We need the lower half of a case for a 5 V regulator on an indoor drone. It sits on a flat plate with about 48 x 30 mm of room, held by two foam tapes, each 18 x 22 mm, side by side under it. Nothing may stick out below.

From the centre of the underside, with x along the case:
- The circuit board is 35.2 x 23.2 x 1 mm, underside at z = 2.8, with holes of 1.9 mm at x = ±14, y = 0.
- The upper half meets this part at z = 7.4. It has a lip 0.6 mm deep that goes inside, and bosses over the board's two holes for 1.7 x 6 mm tapping screws. The screw heads are 3.2 mm across and 1.4 mm high.
- Two flat leads of two and three thin wires leave through the -y side at x = -9 and +9, just above the board. They are soldered to the board before the upper half goes on.

One per drone, 10,000 drones a year.

The tapes need a flat underside, so the screws have to disappear into it. Their heads sit in counterbores 1.5 mm deep, 0.1 mm below the surface. Over each counterbore a boss, 5.6 mm across, rises to z = 2.8. The board lies on these two bosses, and the screws pass through boss and board into the upper half.

The case is 39 x 27 mm outside at the rim, with 1.4 mm walls. They draw in a little toward the floor, which leaves 0.43 mm round the board at its underside. I mould it in ABS, with 1° of draft and everything open upward or downward, so the tool needs no slides.

If the wall had holes for the leads, they would have to be threaded through. Two notches, 5.5 mm wide at the bottom, are open to the rim instead, and the leads lie in from above. They start at z = 2.8, level with the board's underside.

The rim is stepped on its inside, 0.6 mm deep, and takes the upper half's lip.

The model, in build123d:

```python
"""Regulator tray."""

from build123d import *

DRAFT = 1  # moulded walls
CASE_WALL, CASE_LIP, CASE_PLAY = 1.4, 0.6, 0.14
CASE_SCREW_HOLE = 1.9
REGULATOR_SIZE = (39, 27, 10)
REGULATOR_NOTCHES = (-9, 9)
UNIT_SPLIT = 7.4
UNIT_BOARD_Z = 2.8
UNIT_SCREW_Z = 1.5
NOTCH_W = 5.5


def case_skin(size, split_z, way):
    """The outside of a case below (way -1) or above (1) its seam."""
    with BuildPart() as skin:
        with BuildSketch(Plane.XY.offset(split_z)):
            RectangleRounded(size[0], size[1], 3)
        extrude(amount=size[2] - split_z if way > 0 else -split_z, taper=DRAFT)
        fillet(skin.edges().group_by(Axis.Z)[-1 if way > 0 else 0], 1.2)
    return skin.part


def case_half(size, split_z, way):
    """A shell with a stepped rim: the upper half's lip stands inside the lower half."""
    depth = (size[2] - split_z if way > 0 else split_z) - CASE_WALL
    step = (CASE_WALL + CASE_PLAY * way) / 2
    with BuildPart() as half:
        add(case_skin(size, split_z, way))
        with BuildSketch(Plane.XY.offset(split_z)):
            RectangleRounded(size[0] - 2 * step, size[1] - 2 * step, 3 - step)
        extrude(amount=-CASE_LIP, mode=Mode.ADD if way > 0 else Mode.SUBTRACT)
        with BuildPart(mode=Mode.SUBTRACT) as room:
            with BuildSketch(Plane.XY.offset(split_z - CASE_LIP)):
                RectangleRounded(size[0] - 2 * CASE_WALL, size[1] - 2 * CASE_WALL, 3 - CASE_WALL)
            extrude(amount=way * depth + CASE_LIP, taper=DRAFT)
            fillet(room.edges().group_by(Axis.Z)[-1 if way > 0 else 0], 0.3)
    return half.part


def case_tray(size, split_z, screws, board_z, screw_z):
    """The board lies on bosses, through which the screws come from below."""
    with BuildPart() as tray:
        add(case_half(size, split_z, -1))
        with BuildSketch(Plane.XY.offset(CASE_WALL)):
            with Locations(*screws):
                Circle(2.8)
        extrude(amount=board_z - CASE_WALL, taper=DRAFT)
        with Locations(Plane.YX), Locations(*[(y, x) for x, y in screws]):
            CounterBoreHole(CASE_SCREW_HOLE / 2, 1.85, screw_z, board_z)
    return tray.part


def unit_screws(size):
    return [(s * (size[0] / 2 - 5.5), 0) for s in (-1, 1)]


size = REGULATOR_SIZE
openings = [(x, -1, NOTCH_W) for x in REGULATOR_NOTCHES]

with BuildPart() as tray:
    add(case_tray(size, UNIT_SPLIT, unit_screws(size), UNIT_BOARD_Z, UNIT_SCREW_Z))
    with BuildSketch(Plane.XY.offset(UNIT_BOARD_Z)):
        for x, wall, width in openings:
            with Locations((x, wall * size[1] / 2)):
                Rectangle(width, 4 * CASE_WALL)
    extrude(amount=UNIT_SPLIT, taper=-DRAFT, mode=Mode.SUBTRACT)

result = tray.part
```
